A toy quadcopter carries its lithium pouch in a box under its belly. Datum: the body's seam plane, nose toward -y, z up, in mm.

1. The box bears against the flat belly at z -3.2. Under the nose, forward of y -9.3, it stays below z -5.6.
2. Four countersunk 1.4 x 8 screws at (±7.3, ±7.3) pass up through the box and hold the whole aircraft together. They go in before the pouch.
3. The pouch is 17 x 23 x 7.8 and may swell. Nothing sharp may press on it. Foam strips 1 thick lie over it.
4. Its two 1 mm leads leave at the rear, at x -6.4, and are already fitted to a plug.
5. A door 0.95 thick closes the foot. It hooks in at the front and latches at the rear.
6. When parked, the aircraft stands over a floor at z -16.

The screws must pass through the box, but a screw head against a lithium pouch is a hazard. I put the heads in countersinks in the roof, sunk 0.1 mm below its face. The roof is 1.05 mm thick, just enough for a 0.7 mm head.

From roof to door the room is 8.5 mm high. The 7.8 mm pouch leaves 0.7 mm, so the foam is squeezed by nearly a third and can give further as the cell swells. The foot lies at z -13.7, over 2 mm clear of the floor.

The box is ABS with 1.2 mm walls, moulded open at the foot. A slide at each end forms the windows for the door's hook and latch. The notch for the leads is open at the foot, because a fitted plug wouldn't go through a hole.

The front edge is stepped down under the nose. Cheeks stand out from both flanks and flare toward their ends. They are solid and up to about 3.5 mm thick, so they may show some sink.

A plain step would cut into the room and leave a slot 1.35 mm high across the front. In a box 1.4 mm shorter, even a pouch pushed right back would reach 0.3 mm past the roof's edge and stand 0.65 mm above the sill, where a crash could press it on the wall's edge or drive a twig into it. So a 1 mm ledge below z -5.6 and a 0.5 mm riser behind y -9.3 close the step. Those two alone would leave a square edge at z -6.6 for the pouch's front to hit in a crash, so a 1 mm wall, flush with the riser's rear face, runs from the ledge down to 0.1 mm above the door. With the box's rear at y 16, the pouch has 23.6 mm behind a flat face. The heads of the front screws pass that face by 0.1 mm.

Behind the door's hook the new wall joins the old one, as the gap between them would be too thin for the mould's steel. The front is about 2.5 mm thick there, and 3.7 mm on either side of the hook's channel, so it may show some sink too.

The door's designer is asked to move its latch and rear edge back 1.4 mm to suit this box. At the tail, 4 mm of the plug still stands clear of the box to be gripped.

The model, in CadQuery:

```python
"""Battery box."""

import math
import cadquery as cq

SKIN = 1.05
TRAY_Z = -3.2
BOX_X, BOX_Y, BOX_FOOT, BOX_SILL, BOX_STEP, BOX_WALL = 9.9, (-12.5, 16.0), -13.7, -5.6, -9.3, 1.2
LEDGE_T, RISER_T = 1.0, 0.5  # they close the step under the nose
BOX_DOOR_T = 0.95
BOX_FLOOR, BOX_ROOF = BOX_FOOT + BOX_DOOR_T, TRAY_Z - SKIN
CHEEK_X, CHEEK_Y, CHEEK_NOTCH = (10.75, 12.2), 7.6, (5.6, -9.9)
HOOK_Z = -10.6
CLASP_W = 5.7
CLASP_T = 1.15
CLASP_WINDOW = 4.0
SNAP_W = 7.4
SNAP_Z = -5.7
POST_AT = 7.3
FINE_D = 1.4
FINE_CLEAR = 1.6
POSTS = [(x * POST_AT, y * POST_AT) for x in (1, -1) for y in (1, -1)]
SCREW_SEAT = BOX_ROOF + 0.1
CORD_D, CORD_X, CORD_Z, CORD_NOTCH = 1.0, -6.4, -10.3, 2.4  # the cell's lead, and where it leaves the box


def tan(degrees):
    return math.tan(math.radians(degrees))


def slab(xs, ys, z0, z1, draft=0.0):
    """A block between xs and ys at z0, narrowing by the draft toward z1."""
    (x0, x1), (y0, y1), k = xs, ys, abs(z1 - z0) * tan(draft)
    base = cq.Workplane("XY", origin=((x0 + x1) / 2, (y0 + y1) / 2, z0)).rect(x1 - x0, y1 - y0)
    if not draft:
        return base.extrude(z1 - z0)
    return base.workplane(offset=z1 - z0).rect(x1 - x0 - 2 * k, y1 - y0 - 2 * k).loft(ruled=True)


def span(width, middle=0.0):
    return middle - width / 2, middle + width / 2


def box_outline(inset, radius):
    (y0, y1) = BOX_Y
    return cq.Sketch().rect(2 * (BOX_X - inset), y1 - y0 - 2 * inset).vertices().fillet(radius)


def cheek_outline(plane, inset):
    (waist, flare), y = CHEEK_X, CHEEK_Y - inset
    return (
        plane.moveTo(9.5, -y)
        .lineTo(flare - inset, -y)
        .threePointArc((waist - inset, 0), (flare - inset, y))
        .lineTo(9.5, y)
        .close()
    )


def box_room():
    (y0, y1), w = BOX_Y, BOX_WALL
    room = slab(span(2 * (BOX_X - w)), (y0 + w, y1 - w), BOX_ROOF, BOX_FOOT - 1, -0.6)
    for x, y in POSTS:  # countersinks
        room = room.union(cq.Solid.makeCone(FINE_D + 0.2, FINE_D - 0.6, 0.8, cq.Vector(x, y, SCREW_SEAT - 0.2)))
    # a flat front for the cell: the step's riser and ledge, and a wall that ends just above the door
    face = BOX_STEP + RISER_T
    front = slab(span(24), (y0 - 1, face), TRAY_Z, BOX_FLOOR + 0.1, 0.6)
    front = front.cut(slab(span(26), (y0 - 2, face - LEDGE_T - 0.1), BOX_SILL - LEDGE_T, BOX_FOOT, -0.6))
    return room.cut(front).cut(slab(span(CLASP_W + 2 * w + 0.3), (y0 - 1, BOX_STEP), BOX_FLOOR, 0, -0.6))


def box_step():
    """The box stands lower under the nose."""
    return slab(span(24), (BOX_Y[0] - 1, BOX_STEP), BOX_SILL, 0)


def cheek_notch():
    return slab((9, 14), (CHEEK_NOTCH[0], 9), CHEEK_NOTCH[1], -15, -0.6)


def cord_notch():
    """Open at the foot, so that the cell goes in with its lead."""
    return slab(span(CORD_NOTCH, CORD_X), (BOX_Y[1] - 2, BOX_Y[1] + 1), CORD_Z + CORD_D, BOX_FOOT - 1, -1)


y0, y1 = BOX_Y
height = TRAY_Z - BOX_FOOT

box = (
    cq.Workplane("XY", origin=(0, (y0 + y1) / 2, BOX_FOOT))
    .placeSketch(box_outline(-0.1, 0.5), box_outline(0, 0.4).moved(cq.Location(cq.Vector(0, 0, height))))
    .loft(ruled=True)
)

foot = cheek_outline(cq.Workplane("XY", origin=(0, 0, BOX_FOOT)), -0.15)
cheek = cheek_outline(foot.workplane(offset=height), 0).loft(ruled=True).cut(cheek_notch())
box = box.union(cheek).union(cheek.mirror("YZ"))

box = box.cut(box_room()).cut(box_step())

# the channel and window for the door's clasp
box = (
    box.cut(slab(span(4.6), (y0 - 1, y0 + CLASP_T), HOOK_Z, 0))
    .cut(slab(span(CLASP_W + 0.3), (y0 - 1, y0 + CLASP_T), HOOK_Z + 0.1, -15))
    .cut(slab(span(CLASP_WINDOW), (y0 - 1, y0 + 2.5), HOOK_Z - 0.05, HOOK_Z + 1.9))
    .cut(slab(span(CLASP_W + 0.3), (y0 - 1, y0 + 3), BOX_FLOOR, -15))
)

# the same for its latch, the lead's notch and the screw holes
box = (
    box.cut(slab(span(CLASP_WINDOW), (y1 - 2, y1 + 1), SNAP_Z - 0.05, BOX_ROOF))
    .cut(slab(span(SNAP_W + 0.3), (y1 - 2, y1 + 1), BOX_FLOOR, -15))
    .cut(cord_notch())
    .cut(cq.Workplane("XY").pushPoints(POSTS).circle(FINE_CLEAR / 2).extrude(-5))
)

result = box
```
